- Closes the rear of a servo motor's housing, carries the rear bearing and holds the encoder's parts.
- Datum: the housing's rear end face, positive to the rear; angles about the shaft.
- Housing: 70 mm square, its corners hollowed to 5 mm from the axes of the mounting bolts (75 mm circle, at 45°); two flutes of 5.5 mm radius, 3.2 mm deep, in each of the sides at 90 and 270°, 9.8 mm either side of the middle. Bore 60.5 mm; M3 threads on a 71 mm circle at 60, 150, 210 and 300°.
- Cover: seats at +7.5 mm, bore 57.5 mm; its M3 screws on the same circle at 30, 120, 240 and 330°. Both joints sealed with 1.5 mm cord.
- Bearing 28 x 8 mm from -6 to +2 mm, free to slide 0.1 mm; a spring washer behind it, 1.4 mm when squeezed. Load 49 N radial, 40 N axial.
- Potted winding ends at -8.5 mm. Shaft tail 11.6 mm passes through.
- Phase socket, 14.6 x 5.6 mm, passes at radius 21.6 mm, 300°.
- Sensor lead, with a plug 5.3 mm over corners: radius 22 mm, 345°.
- Encoder arm: M2.5 screws at radius 21 mm, 80° and 260°, height +13 mm. Earth screw M3: radius 22 mm, 10°.
- 8,000 a year.

So many openings and posts at odd angles suit a die casting, where they cost nothing per piece. It is A380, with both faces, both spigots and the bearing seat turned afterwards.

The seat is 28.02 mm, so the bearing can slide under its washer as the housing warms. It ends at +3.4 mm, which squeezes the washer to 1.4 mm. The boss starts at -7 mm, 1.5 mm clear of the winding.

The socket's window is cored 0.6 mm larger all round, and its draft leads the socket in. The sensor lead's hole is at least 5.6 mm wide, so the plug goes through.

Ribs divide the pockets at uneven angles, because window and lead hole need free floor. They are 2.2 mm wide, and 5 mm under the three posts, where screws go in. The housing screws are sunk 3.3 mm, so the cover closes over their heads.

The model, in CadQuery:

```python
"""Rear shield, drawn about the shaft: z runs to the rear from the motor's mounting face, so the housing's rear end face is at z = 126."""

import math
import cadquery as cq

FRAME = 70
BOLT_CIRCLE = 75
HOLLOW_R = 5  # corner hollows, about the mounting bolts
FLUTE_AT = 9.8
FLUTE_R = 5.5
FLUTE_DEPTH = 3.2
EDGE_R = 0.5
HOUSING_END = 126
SHIELD_END = 133.5
SHIELD_GROW = -0.1
TIE_CIRCLE = 71
TIE_ANGLES = (60, 150, 210, 300)
COVER_ANGLES = (30, 120, 240, 330)
REAR_SINK_D, REAR_SINK = 5.8, 3.3
M3_CLEAR = 3.4
PITCH = {2.5: 0.45, 3: 0.5, 4: 0.7}  # ISO metric coarse threads
DRILL_POINT = 140
STOCK = 0.5  # on machined faces
DRAFT_OUT = 1.5
DRAFT_IN = 3
CAST_R = 1
ROOT_R = 0.8
POCKET_R = 1.6
RIB_T = 2.2
BOSS_D = 35
REAR_REGISTER = 60.5
COVER_REGISTER = 57.5
REGISTER_PLAY = 0.04  # H7/f7, masked from the paint
SPIGOT_L = 5.5
SPIGOT_WALL = 2.8
GLAND_DEPTH, GLAND_W, GLAND_AT = 1.2, 2, 1.8
LEAD_IN = 0.5
BEARING_BORE, BEARING_D, BEARING_W = 12, 28, 8
REAR_BEARING_AT = 120
SEAT_PLAY = 0.02  # the rear bearing slides as the shaft warms
WAVE_GAP = 1.4  # the washer is squeezed to this, and preloads both bearings
REAR_FLOOR = 131
REAR_BOSS_AT = 119
REAR_RIB_ANGLES = (45, 125, 170, 215, 329)
SHAFT_HOLE = 16
POST_D, POST_RIB = 6, 5
ARM_CIRCLE, ARM_ANGLES, ARM_THREAD = 42, (80, 260), 5.5
EARTH_AT, EARTH_ANGLE, EARTH_H = 22, 10, 1.2
PASS_AT, PASS_D = 22, 6.2  # the thermistor's lead goes through with its plug on
WINDOW_PLAY, WINDOW_R = 0.6, 0.8  # round the phase socket, also at its square corners
TEETH = 12
FIRST_TOOTH = 270  # phase U begins here, V and W on the next two teeth: U-V-W turns the shaft clockwise at the drive end (IEC 60034-8)
SOCKET_AT = 21.6
SOCKET_W = 14.6
SOCKET_T = 5.6
SOCKET_KEY = 1.5
ENCODER_AT = 140.5
ENCODER_BOSS = 1
ARM_T = 0.5
BOLT_AT = BOLT_CIRCLE / 2 / math.sqrt(2)
HALF_PITCH = 180 / TEETH
TOOTH_ANGLES = [FIRST_TOOTH + 2 * HALF_PITCH * k for k in range(TEETH)]
SOCKET_ANGLE = TOOTH_ANGLES[1]
SENSOR_ANGLE = TOOTH_ANGLES[2] + HALF_PITCH  # the winding's sensor lies midway between two teeth
WAVE_SEAT = REAR_BEARING_AT + BEARING_W + WAVE_GAP
EARTH_TOP = SHIELD_END + EARTH_H
ARM_AT = ENCODER_AT - ENCODER_BOSS - ARM_T


def tan(degrees):
    return math.tan(math.radians(degrees))


def at_angle(radius, degrees, z=0):
    return (radius * math.cos(math.radians(degrees)), radius * math.sin(math.radians(degrees)), z)


def circle_of(diameter, angles, z=0):
    return [at_angle(diameter / 2, a, z) for a in angles]


def round_body(points, rounded=(), radius=CAST_R):
    """A round body, revolved from its half section (radius, z); the corners listed are rounded."""
    section = cq.Sketch().polygon([*points, points[0]])
    for k in rounded:
        section = section.reset().vertices(cq.NearestToPointSelector((*points[k], 0))).fillet(radius)
    return cq.Workplane("XZ").placeSketch(section.reset()).revolve(360, (0, 0, 0), (0, 1, 0))


def tapped_hole(d, thread):
    """A blind tapped hole down from z = 0: the thread, three pitches of core hole, the drill's point."""
    core, depth = (d - PITCH[d]) / 2, thread + 3 * PITCH[d]
    return round_body([(0, 0), (d / 2, 0), (d / 2, -thread), (core, -thread), (core, -depth), (0, -depth - core / tan(DRILL_POINT / 2))])


def frame_outline(grow=0, edge_r=EDGE_R):
    """Square with four hollowed corners and two flutes in each of two opposite sides."""
    hollow_pitch = 2 * (BOLT_AT - HOLLOW_R) + FRAME / 2
    return (
        cq.Sketch()
        .rect(FRAME + 2 * grow, FRAME + 2 * grow)
        .rarray(hollow_pitch, hollow_pitch, 2, 2)
        .rect(FRAME / 2 - 2 * grow, FRAME / 2 - 2 * grow, mode="s")
        .reset()
        .vertices("not (>X or <X or >Y or <Y)")
        .fillet(HOLLOW_R - grow)
        .reset()
        .rarray(2 * FLUTE_AT, FRAME + 2 * (FLUTE_R - FLUTE_DEPTH), 2, 2)
        .circle(FLUTE_R - grow, mode="s")
        .reset()
        .vertices(">X or <X or >Y or <Y")
        .fillet(edge_r)
        .reset()
    )


def drafted_plate(outline, parting, end, angle=DRAFT_OUT):
    """A cast plate, which narrows from the die's parting to its other face; outline(lean) is its outline, drawn in by lean all round."""
    lean = abs(end - parting) * tan(angle)
    return (
        cq.Workplane("XY", origin=(0, 0, parting))
        .placeSketch(outline(0), outline(lean).moved(cq.Location(cq.Vector(0, 0, end - parting))))
        .loft(ruled=True)
    )


def spigot_profile(register, root, way):
    """A spigot's outside (radius, z) from its root to its tip: land, O-ring gland, land, lead-in."""
    r = (register - REGISTER_PLAY) / 2
    steps = [(r, 0), (r, GLAND_AT), (register / 2 - GLAND_DEPTH, GLAND_AT), (register / 2 - GLAND_DEPTH, GLAND_AT + GLAND_W), (r, GLAND_AT + GLAND_W), (r, SPIGOT_L - LEAD_IN), (r - LEAD_IN, SPIGOT_L)]
    return [(radius, root + way * z) for radius, z in steps]


def stud(d, root, tip):
    """A drafted round boss or core pin on the z axis, d across at its root."""
    return round_body([(0, root), (d / 2, root), (d / 2 - abs(tip - root) * tan(DRAFT_IN), tip), (0, tip)])


def pocket(register, rib, next_rib, top, floor):
    """The drafted, rounded pocket between a shield's bearing boss, its spigot and two ribs (angle, width)."""
    (a, width), (b, next_width) = rib, next_rib

    def outline(lean):
        inner, outer = BOSS_D / 2 + CAST_R + lean, register / 2 - SPIGOT_WALL - lean

        def beside(radius, angle, offset):
            return at_angle(radius, angle + math.degrees(math.asin(offset / radius)))[:2]

        first, last = width / 2 + lean, -next_width / 2 - lean
        start = beside(inner, a, first)
        wire = (
            cq.Workplane("XY")
            .moveTo(*start)
            .lineTo(*beside(outer, a, first))
            .threePointArc(at_angle(outer, (a + b) / 2)[:2], beside(outer, b, last))
            .lineTo(*beside(inner, b, last))
            .threePointArc(at_angle(inner, (a + b) / 2)[:2], start)
            .close()
            .val()
        )
        return cq.Sketch().face(wire).vertices().fillet(POCKET_R - lean).reset()

    return drafted_plate(outline, top, floor, DRAFT_IN).faces(">Z").edges().fillet(CAST_R)


def pockets(register, ribs, top, floor):
    """The pockets between all the ribs, in turn round the shaft."""
    ribs = sorted(ribs)
    following = [*ribs[1:], (ribs[0][0] + 360, ribs[0][1])]
    return [pocket(register, rib, next_rib, top, floor) for rib, next_rib in zip(ribs, following)]


def rooted(points, fillets=(3,)):
    """A ring that stands on a cast face, from its section (inner root, inner tip, outer tip, outer root), with a fillet at its root."""
    (inner, root), *_, (outer, _) = points
    sunk = root - math.copysign(0.2, points[1][1] - root)
    return round_body([*points, (outer + CAST_R, root), (outer + CAST_R, sunk), (inner - CAST_R, sunk), (inner - CAST_R, root)], fillets, ROOT_R)


def cast_spigot(register, root, way, fillets=(3,)):
    """A spigot as cast, with stock outside, on its tip and on the face that it stands on."""
    r, inner, lean = register / 2 + STOCK, register / 2 - SPIGOT_WALL, SPIGOT_L * tan(DRAFT_IN)
    foot, tip = root + way * STOCK, root + way * (STOCK + SPIGOT_L)
    return rooted([(inner, foot), (inner + lean, tip), (r, tip), (r + lean, foot)], fillets)


def cast_boss(root, tip):
    """A bearing boss as cast, before its bore is cored."""
    return rooted([(BEARING_BORE / 4, root), (BEARING_BORE / 4, tip), (BOSS_D / 2 - abs(tip - root) * tan(DRAFT_IN), tip), (BOSS_D / 2, root)])


def socket_window(top, floor):
    """The cored way for the phase socket, which its draft leads in; its two outer corners are cut off as the key."""

    def outline(lean):
        x, y = SOCKET_T / 2 + WINDOW_PLAY - lean, SOCKET_W / 2 + WINDOW_PLAY - lean
        key = SOCKET_KEY + WINDOW_PLAY / 2 - (2 - math.sqrt(2)) * lean
        corners = [(-x, -y), (x - key, -y), (x, key - y), (x, y - key), (x - key, y), (-x, y)]
        return cq.Sketch().polygon([*corners, corners[0]]).vertices().fillet(WINDOW_R - lean).reset()

    return drafted_plate(outline, floor, top, -DRAFT_IN).translate((SOCKET_AT, 0, 0)).rotate((0, 0, 0), (0, 0, 1), SOCKET_ANGLE)


ARM_POSTS = circle_of(ARM_CIRCLE, ARM_ANGLES, ARM_AT)
EARTH_POST = at_angle(EARTH_AT, EARTH_ANGLE, EARTH_TOP)


def rear_shield_casting():
    front, back, end = HOUSING_END - STOCK, SHIELD_END + STOCK, REAR_BOSS_AT - STOCK
    ribs = [*((a, RIB_T) for a in REAR_RIB_ANGLES), *((a, POST_RIB) for a in (*ARM_ANGLES, EARTH_ANGLE))]
    casting = (
        drafted_plate(lambda lean: frame_outline(SHIELD_GROW - lean, EDGE_R - lean), back, front)
        .union(cast_spigot(REAR_REGISTER, HOUSING_END, -1))
        .union(cast_spigot(COVER_REGISTER, SHIELD_END, 1, (0, 3)))
        .union(cast_boss(front, end))
    )
    for room in pockets(REAR_REGISTER, ribs, front, REAR_FLOOR):
        casting = casting.cut(room)
    for x, y, top in (*ARM_POSTS, EARTH_POST):
        casting = casting.union(stud(POST_D, back, top + STOCK).translate((x, y, 0)))  # posts for the torque arm and the earth terminal
    casting = casting.cut(stud(PASS_D, REAR_FLOOR - 2 * CAST_R, back).translate(at_angle(PASS_AT, SENSOR_ANGLE)))  # way for the thermistor's lead
    casting = casting.cut(socket_window(front - CAST_R, back + CAST_R))
    seat, step = BEARING_D / 2 - STOCK, WAVE_SEAT - STOCK
    return casting.cut(round_body([(0, end), (seat + 0.2, end), (seat - 0.2, step), (SHAFT_HOLE / 2 + 0.25, step), (SHAFT_HOLE / 2, back), (0, back)], (2,), ROOT_R))  # cored bore


def rear_bore_profile():
    r = (BEARING_D + SEAT_PLAY) / 2
    return [(r + LEAD_IN, REAR_BOSS_AT), (r, REAR_BOSS_AT + LEAD_IN), (r, WAVE_SEAT), (SHAFT_HOLE / 2 - 1, WAVE_SEAT)]


front, rear = spigot_profile(REAR_REGISTER, HOUSING_END, -1), spigot_profile(COVER_REGISTER, SHIELD_END, 1)
turned = [(FRAME, HOUSING_END), *front, (BOSS_D / 2 + 2, HOUSING_END - SPIGOT_L), (BOSS_D / 2 + 2, REAR_BOSS_AT), *rear_bore_profile(), (SHAFT_HOLE / 2 - 1, SHIELD_END + SPIGOT_L), *rear[::-1], (FRAME, SHIELD_END)]
shield = rear_shield_casting().intersect(round_body(turned))  # both faces, both spigots, bearing seat
for post in (*ARM_POSTS, EARTH_POST):
    shield = shield.cut(cq.Workplane("XY", origin=post).circle(POST_D / 2).extrude(2 * STOCK))  # spot faces
for post in ARM_POSTS:
    shield = shield.cut(tapped_hole(2.5, ARM_THREAD).translate(post))
shield = (
    shield.copyWorkplane(cq.Workplane("XY", origin=(0, 0, EARTH_TOP)))
    .pushPoints([at_angle(EARTH_AT, EARTH_ANGLE), *circle_of(TIE_CIRCLE, COVER_ANGLES)])
    .hole(3, EARTH_TOP - HOUSING_END + STOCK)
    .copyWorkplane(cq.Workplane("XY", origin=(0, 0, SHIELD_END)))
    .pushPoints(circle_of(TIE_CIRCLE, TIE_ANGLES))
    .cboreHole(M3_CLEAR, REAR_SINK_D, REAR_SINK, SHIELD_END - HOUSING_END)
)

result = shield
```
